- Grip by which gloved operators open an instrument's door. A pull is at most 20 N, straight outwards.
- It sits on a flat at the door's right edge, 23.8 mm wide and 82.8 mm high. Datum: the flat's lower left corner.
- Two M3 x 20 screws come from behind through 15 mm of door, 5.3 mm from the left, at heights 12.3 and 70.3 mm.
- From 10.3 mm to the right edge the door is hollowed 9 mm deep, between heights 4.3 and 78.8 mm. Fingertips come in from the right and need 16 mm of depth behind the grip.
- 200 a year are needed. The grip is wiped with 70% ethanol.

Fingertips need 16 mm and the door gives 9, so the grip has to add 7 mm behind a lip. It is an L in section: a foot 10 mm wide and 10 mm thick, and a 3 mm lip that reaches 11.5 mm over the hollow.

I mill it from 6061 flat bar, 82 x 21.5 x 10 mm, and anodise it clear, which stands the ethanol. At 200 a year a bar and one straight step need no tool of their own.

The lip is strong enough. If one finger pulls 20 N at its edge and only 15 mm of length carries it, the root sees 20 x 11.5 / (15 x 3²/6) = 10 MPa.

The same pull pries at the foot. The two screws stand 5 mm from its far edge and together hold 20 x 21.5/5 = 86 N. They enter 5 mm, and the M3 threads are 6 mm deep, so the screws clamp before they reach the bottom. The front stays unbroken. The outer corners are rounded to 2 mm.

The model, in OpenSCAD:

```openscad
// Door pull. x points out of the door, y to the right, z up.
// The origin is on the flat, at the grip's left edge and mid height:
// 0.3 mm to the right of the flat's lower left corner and 41.3 mm above it.

$fn = 96;

eps = 0.01;
pitch = 0.5;  // M3
pull_w = 21.5;
pull_t = 10;
pull_h = 82;
pull_lip = 3;
pull_screws = [for (s = [-1, 1]) [5, s * 29]];
pull_thread = 6;
pull_foot = 10;
pull_r = 2;


// Blind thread along x, drilled two pitches deeper.
module tapped(d, depth) {
    rotate([0, 90, 0])
        translate([0, 0, -eps]) {
            cylinder(d = d, h = depth + eps);
            cylinder(d = d - pitch, h = depth + 2 * pitch + eps);
        }
}


module pull() {
    difference() {
        rotate([90, 0, 90])
            linear_extrude(pull_t)
                translate([0, -pull_h / 2])
                    offset(r = pull_r)
                        offset(delta = -pull_r)
                            square([pull_w, pull_h]);

        // room for the fingertips
        translate([-eps, pull_foot, -pull_h / 2 - eps])
            cube([pull_t - pull_lip + eps, pull_w - pull_foot + eps, pull_h + 2 * eps]);

        for (p = pull_screws)
            translate([0, p[0], p[1]])
                tapped(3, pull_thread);
    }
}

pull();
```
